This is the anticlockwise propeller, seen from above, of a small ducted quadcopter. Heights are in mm from the upper face of its motor's can.
- Lift: 0.25 N at about 50,000 rpm.
- Torque: 1.1 mN m steady, 1.5 mN m in a throttle step.
- Shaft: plain, ø0.8, ending at 6.5.
- Cap over the motor: top at 0.95, with a ø3.6 hole round the shaft.
- Duct: ø47 bore from 0 to 8. Stay at least 1 mm clear of it, with the blades inside its height.
- Owners replace it by hand after a crash. It will strike curtains and fingers, and should bend before it breaks.
- Number: 400,000 a year.

Polypropylene bends on a strike, and injection moulding repeats the twisted blades cheaply. Two blades span 42 mm.

Their slope follows a pitch of about 28 mm from 11 to 18 mm radius. At 14.5 mm the blade stands at 17°, while the air arrives at about 7° (8.7 m/s down, 76 m/s round), which leaves 10° to lift with.

Thickness falls from 1.1 mm at the root to 0.7 mm at the tip, with 0.45 mm edges so that they fill. A blade weighs about 0.064 g with its centre 11.6 mm out, so it pulls with 20 N. Over 2.8 mm² at the hub that is 7 MPa.

The bore is 0.75 mm, held to +0.01/−0.05, and grips the plain shaft over nearly 5 mm. It must resist 1.5 mN m / 0.4 mm = 3.75 N at the shaft's surface. The domed 7 mm hub is hollow round a 2.8 mm boss, which avoids a thick lump.

CAD program (CadQuery, mm):

```python
"""Propeller A. Turns anticlockwise, seen from above. z = 0 is the foot of the hub's skirt, 2.4 mm above the upper face of the motor's can."""

import math
import cadquery as cq

MOTOR_Z = 22
SHAFT_L = 6.5
HUB_D, HUB_H, HUB_Z, HUB_SKIRT, HUB_BOSS, HUB_NECK, PROP_BORE = 7, 5.8, 24.4, 2.9, 2.8, 1.1, 0.75
BLADE = [(2.6, 1.3, -1.3, 2.5, 0.9, 1.1), (5, 2.0, -2.5, 3.1, 0.5, 1.0), (8, 2.5, -3.7, 3.4, 0.35, 0.95), (11, 2.8, -4.3, 3.5, 0.65, 0.9),
         (14.5, 2.8, -3.6, 3.5, 1.55, 0.85), (18, 2.5, -2.0, 3.45, 2.35, 0.8), (21, 2.0, -0.5, 3.35, 2.85, 0.7)]
BLADE_EDGE, CAMBER = 0.45, 0.04  # blades thick enough to fill


def tan(angle):
    return math.tan(math.radians(angle))


def block(x0, x1, y0, y1, root, end):
    """A rib of these sizes."""
    return cq.Workplane("XY", origin=((x0 + x1) / 2, (y0 + y1) / 2, min(root, end))).rect(x1 - x0, y1 - y0).extrude(abs(end - root))


def peg(d, root, end, draft):
    """A boss or hole of diameter d at its free end, growing by the draft toward its root."""
    return turned([(0, end), (d / 2, end), (d / 2 + abs(end - root) * tan(draft), root), (0, root)])


def turned(points):
    """An outline (r, z) turned about z."""
    return cq.Workplane("XZ").polyline(points).close().revolve(360, (0, 0, 0), (0, 1, 0))


def blade_arc(row, lift, edge):
    """Three points (y, z) of a blade's section: lift above the camber line in the middle, edge above it at both ends."""
    _, lead, trail, lead_z, trail_z, _ = row
    return [(lead, lead_z + edge), ((lead + trail) / 2, (lead_z + trail_z) / 2 + CAMBER * (lead - trail) + lift), (trail, trail_z + edge)]


prop = (
    cq.Workplane("XZ")
    .moveTo(0, HUB_H)
    .lineTo(0, 0)
    .lineTo(HUB_D / 2, 0)
    .lineTo(HUB_D / 2, HUB_SKIRT)
    .tangentArcPoint((0.7, HUB_H), relative=False)
    .close()
    .revolve(360, (0, 0, 0), (0, 1, 0))
)

sections = []
for row in BLADE:
    back, face = blade_arc(row, row[5] / 2, BLADE_EDGE / 2), blade_arc(row, -row[5] / 2, -BLADE_EDGE / 2)
    sections.append(
        cq.Workplane("YZ", origin=(row[0], 0, 0))
        .moveTo(*back[0])
        .threePointArc(back[1], back[2])
        .lineTo(*face[2])
        .threePointArc(face[1], face[0])
        .close()
        .val()
    )
blade = cq.Workplane(obj=cq.Solid.makeLoft(sections))
prop = prop.union(blade).union(blade.rotate((0, 0, 0), (0, 0, 1), 180))

prop = prop.cut(turned([(HUB_BOSS / 2, -1), (HUB_D / 2 - 0.75, -1), (HUB_D / 2 - 0.85, HUB_SKIRT), (HUB_BOSS / 2 + 0.1, HUB_H - 1.4)]))
rib = block(HUB_BOSS / 2 - 0.2, HUB_D / 2 - 0.6, -0.35, 0.35, HUB_H - 1.35, 1.5)
prop = prop.union(rib).union(rib.rotate((0, 0, 0), (0, 0, 1), 180))

tip = MOTOR_Z + SHAFT_L - HUB_Z + 0.3
prop = (
    prop.union(peg(HUB_BOSS - 0.1, 0.5, -HUB_NECK, 1))
    .cut(turned([(0, -HUB_NECK), (0.7, -HUB_NECK), (PROP_BORE / 2, 0.4 - HUB_NECK), (PROP_BORE / 2, tip), (0, tip)]))
    .cut(peg(0.7, HUB_H + 0.1, HUB_H - 0.4, 20))
)

result = prop
```
